- The winding of the short-circuit release in a 50 A breaker pole. It is in series with the load and pulls a plunger that trips the breaker.
- The plunger should start near 250 A, which is estimated to take about 875 ampere-turns.
- Datum: the inner face of the steel yoke's front leg, on the plunger's axis.
- The yoke's legs are 15 mm apart, and its web is 7.4 mm from the axis. The pole's side walls are 15 mm apart, with the axis midway.
- Inside is a plastic tube, 8.4 mm across at most.
- Each end joins a copper strip on the side away from the web. One joint is 2.25 mm from the datum and 5.7 mm to one side of the axis; the other is 12.75 mm from it and 5.7 mm to the other side. The strips' far faces are 9.1 and 9.35 mm from the axis.
- The whole pole may lose 9 W at 50 A, and its bimetal already takes 2.5 W.
- Short circuits reach 6 kA. 1,500,000 a year.

The number of turns follows from the pull: 875 / 250 = 3.5. The half turn also brings both leads out toward the copper strips, one on each side of the axis, without an extra bend.

- The coil is bent from 2.8 mm copper wire. About 144 mm of it has 0.0175 x 0.144 / 6.16 = 0.41 mΩ, which is 1.0 W at 50 A.
- Its mean radius of 5.7 mm leaves 8.6 mm inside for the 8.4 mm tube and makes 14.2 mm outside. That is 0.4 mm from each side wall and 0.3 mm from the yoke's web.
- The pitch is 3 mm, so bare turns would be only 0.2 mm apart. The wire is therefore enamelled, with bare ends for brazing.
- Over the wire it is 13.3 mm long, with 0.85 mm to each leg of the yoke. One more turn would make 16.3 mm and no longer fit.
- The straight leads are 9.1 mm long and pass right through the thinner strip.

The part in build123d (millimetres):

```python
"""Coil. The plunger's axis is z, which points away from the yoke's front leg; z = 0 is at the first joint, 2.25 mm from the datum.
The leads point to -y. BUS_X (middle of the thinner strip) and COIL_X (the axis) are places in the whole breaker; only their difference counts here."""

from build123d import *

COPPER_T = 1.5
BUS_X = -26.85
COIL_X = -35.2
COIL_R = 5.7
COIL_WIRE = 2.8
COIL_PITCH = 3
COIL_TURNS = 3.5
LEAD = BUS_X + COPPER_T / 2 - COIL_X

with BuildPart() as coil:
    with BuildSketch(Plane.XZ), Locations((COIL_R, 0)):
        Circle(COIL_WIRE / 2)
    sweep(path=Edge.make_helix(COIL_PITCH, COIL_TURNS * COIL_PITCH, COIL_R), is_frenet=True)
    extrude(coil.faces().filter_by(Plane.XZ), LEAD, dir=(0, -1, 0))

result = coil.part
```
